A fuel tank is bolted to two upright 40 mm square tubes with walls of only 2 mm, by M8 bolts that pass through each tube from front to back and are tightened to about 15 kN. This piece surrounds the bolt inside the tube and carries the clamping force from the tank's ear on the front face to a nut, 13 mm across flats, on the rear face. The posts are drilled to suit it; they stand in the rain on a shaking machine, and 48 pieces are needed a year.

Without support, 15 kN would press the two thin walls together and the bolt would never stay tight. A plain piece of tube between the faces takes the force instead.

I choose S235 tube of 14 mm outside and 9 mm inside. Its area is 90 mm², so it sees 15,000 / 90 = 166 MPa, below the yield of 235. The 14 mm is just wider than the nut's flats, so the nut bears almost wholly on the sleeve and not on the wall beside it. The 9 mm bore leaves the bolt 1 mm of play to find the tank's holes.

It is sawn to 40 mm, the width of the post, and lies flush at both faces. Welded round its ends, it also keeps rain from entering the post along the bolt. Both beads are then ground flush with the post, or the ear and the nut's corners would stand on them and not flat on the sleeve. Nothing needs turning.

The part in OpenSCAD (millimetres):

```openscad
// Post sleeve.

$fn = 96;

POST = 40;
BOLT_CLEAR = 9;  // clearance hole for an M8 bolt
SLEEVE_D = 14;   // keeps a bolt of this size from crushing a tube
eps = 0.01;

difference() {
    cylinder(d = SLEEVE_D, h = POST);
    translate([0, 0, -eps])
        cylinder(d = BOLT_CLEAR, h = POST + 2 * eps);
}
```
